- Cushions the end of travel of a robot's column, if the controller lets it overrun.
- Sits on the flat flank of a fixed steel horn: 25 mm deep radially, flat for 22 mm below its top.
- A steel lug, as deep as the horn, swings in at a radius of 109.5 mm and lies parallel to the flank at first touch. It reaches 16 mm below the horn's top.
- The lug will be cut to suit this part's thickness; more than 12 mm would leave the lug too narrow.
- Load: 9.4 kN from the stalled drive. A blow at full speed arrives at 0.31 m/s and may destroy the part.
- Each robot needs two, so 600 a year. Workshop air, some grease.

The force is high and the face small, so the block uses all the area where lug and horn overlap: 25 by 16 mm. The stalled drive then presses it with 9,400 / 400 = 23.5 MPa. That is a lot for an elastomer, so I choose a hard grade of polyurethane, 55 Shore D, and accept that the part is for rare overruns. Its life under that pressure is to be tested.

It is 10 mm thick. A thicker block would soften the blow, but every millimetre is taken from both flanks of the lug.

The shape is a plain block with 2 mm corner radii, milled from sheet. Both large faces stay flat and parallel: one is glued to the horn, and the other meets the lug over its whole area. The same piece serves either flank.

The part in CadQuery (millimetres):

```python
"""Base buffer."""

import cadquery as cq

BASE_BUFFER = (25, 16, 10)  # polyurethane of 55 Shore D on both flanks of the horn
BUFFER_CORNER = 2


def make_base_buffer():
    return (
        cq.Workplane("XY")
        .box(*BASE_BUFFER, centered=(True, True, False))
        .edges("|Z")
        .fillet(BUFFER_CORNER)
    )


result = make_base_buffer()
```
